We need the rear end of a robot's forearm, which joins the forearm tube to the elbow. The datum is the point on the forearm's axis under the elbow's post. The post is 48 mm across and ends 24 mm above the axis. It has four M5 clearance holes on a 28 mm circle, at 45 degrees to the forearm, and two 5 mm holes on that circle along it, 19.5 mm long, which are reamed through both parts once these are screwed together. The tube is 61 mm outside and 57 mm inside, and starts 28 mm toward the hand; six M2.5 screws pass its wall at 33 mm, the first 30 degrees from the top. Inside it a round 50 mm circuit board stands on three M2 posts 13 mm long, on a 42 mm circle, one of them at the top. A 4 mm cable is tied underneath, 14 mm toward the hand. Elbow and upper arm each bring up to 56 N m. The end is open to view and touch. Forty a year.

The part continues a round tube and ends where hands touch it, so it is turned from 6061 bar with a dome of 30.5 mm radius. A 10 mm long spigot enters the tube with 0.06 mm play and takes the six M2.5 screws in its 4 mm wall.

A flat is milled 24 mm above the axis for the post. It runs 25 mm toward the hand, which clears the post by 1 mm and leaves a 1 mm wall before the spigot's bore. At 26 mm, just as far as that bore comes back, the two would open a slit 9.5 mm long and 0.5 mm wide into the forearm. Under the flat an 11 mm pad stays solid for four M5 threads. Two 26 mm long dowels, 28 mm apart, take the elbow's torque: 56 / 0.028 = 2 kN each, or about 62 MPa on the 6.5 mm that they reach into their 7.5 mm deep holes. Tilting by the upper arm adds under 1 kN to a screw.

The rest is hollowed to 48 mm, and a 24 mm well runs on into the dome, 1 mm short of the pad. Two bosses inside and the end of the pad carry the board's posts. The 6.5 mm wall below has an M3 thread for the cable's cradle.

CAD program (OpenSCAD, mm):

```openscad
// Forearm heel. The round end of the forearm: Z runs toward the hand, X points up.

$fn = 96;
eps = 0.01;

M2_PITCH = 0.4;
LEAD_IN = 0.4;
SLIP = 0.06;  // off the diameter of a pilot
HEEL_FLAT = 24;
HEEL_LENGTH = 28;
FOREARM = 61;
POST_CIRCLE = 28;
HEEL_SPIGOT = 10;
FOREARM_BORE = 57;
POST_DOWEL = 5;  // two dowels for the elbow's torque
HEEL_PAD = 11;  // under the heel's flat
HEEL_HOLLOW = [48, -13];  // diameter and floor
HEEL_WELL = [24, -25];  // diameter and floor
FOREARM_SCREWS = [for (a = [0, 120, 240]) 21 * [cos(a), sin(a)]];

spigot = FOREARM_BORE - SLIP;

// Tapped hole down from z = 0; a blind one, given its pitch, is drilled two pitches deeper.
module tap(thread, depth, pitch = 0) {
    translate([0, 0, -depth])
        cylinder(d = thread, h = depth + 0.5);
    if (pitch > 0)
        translate([0, 0, -depth - 2 * pitch])
            cylinder(d = thread - pitch, h = 2 * pitch + eps);
}

// Blind reamed hole down from z = 0; it ends in the drill's point.
module ream(d, depth) {
    point = 0.3 * (d - 0.2);
    translate([0, 0, -depth])
        cylinder(d = d, h = depth + 0.5);
    translate([0, 0, -depth - point])
        cylinder(d1 = 0.4, d2 = d - 0.2, h = point);
    // joins the point to the bore
    translate([0, 0, -depth - eps / 10])
        cylinder(d = d - 0.2, h = eps);
}

module heel_body() {
    end = HEEL_LENGTH + HEEL_SPIGOT;
    rotate_extrude($fn = 192)
        polygon([
            // the dome, which closes the heel below z = 0
            for (i = [0:48]) FOREARM / 2 * [cos(-90 + i * 90 / 48), sin(-90 + i * 90 / 48)],
            [FOREARM / 2, HEEL_LENGTH],
            [spigot / 2, HEEL_LENGTH],
            [spigot / 2, end - LEAD_IN],
            [spigot / 2 - LEAD_IN, end],
            [spigot / 2 - 4, end],
            [spigot / 2 - 4, HEEL_LENGTH - 2],
            [HEEL_WELL[0] / 2, HEEL_LENGTH - 2],
            [HEEL_WELL[0] / 2, HEEL_WELL[1]],
            [0, HEEL_WELL[1]]
        ]);
}

// The hollow leaves the pad under the flat and the bosses of the forearm's screws.
module hollow_outline() {
    offset(r = 6.2, $fn = 192)
        offset(delta = -6.2)
            difference() {
                circle(d = HEEL_HOLLOW[0], $fn = 192);
                translate([HEEL_FLAT - HEEL_PAD, -FOREARM])
                    square([FOREARM, 2 * FOREARM]);
                for (at = FOREARM_SCREWS)
                    translate(at)
                        circle(d = 8);
            }
}

difference() {
    heel_body();

    // ends 1 mm short of the spigot's bore, which would break through it
    translate([HEEL_FLAT, -FOREARM, -FOREARM])
        cube([FOREARM - HEEL_FLAT, 2 * FOREARM, FOREARM + HEEL_LENGTH - 3]);

    translate([0, 0, HEEL_HOLLOW[1]])
        linear_extrude(HEEL_LENGTH - HEEL_HOLLOW[1])
            hollow_outline();

    // elbow's screws and dowels in the flat
    for (a = [45:90:315])
        translate([HEEL_FLAT, POST_CIRCLE / 2 * cos(a), POST_CIRCLE / 2 * sin(a)])
            rotate([0, 90, 0])
                tap(5, HEEL_PAD + 0.5);
    for (way = [1, -1])
        translate([HEEL_FLAT, 0, way * POST_CIRCLE / 2])
            rotate([0, 90, 0])
                ream(POST_DOWEL, 7.5);

    // round the spigot
    for (a = [30:60:330])
        rotate([0, 0, a])
            translate([spigot / 2, 0, HEEL_LENGTH + HEEL_SPIGOT / 2])
                rotate([0, 90, 0])
                    tap(2.5, 4.6);

    // forearm's posts
    for (at = FOREARM_SCREWS)
        translate([at[0], at[1], HEEL_LENGTH - 2])
            tap(2, 4, M2_PITCH);

    // cradle's screw
    translate([-FOREARM / 2, 0, HEEL_LENGTH / 2])
        rotate([0, -90, 0])
            tap(3, (FOREARM - HEEL_HOLLOW[0]) / 2 + 0.5);
}
```
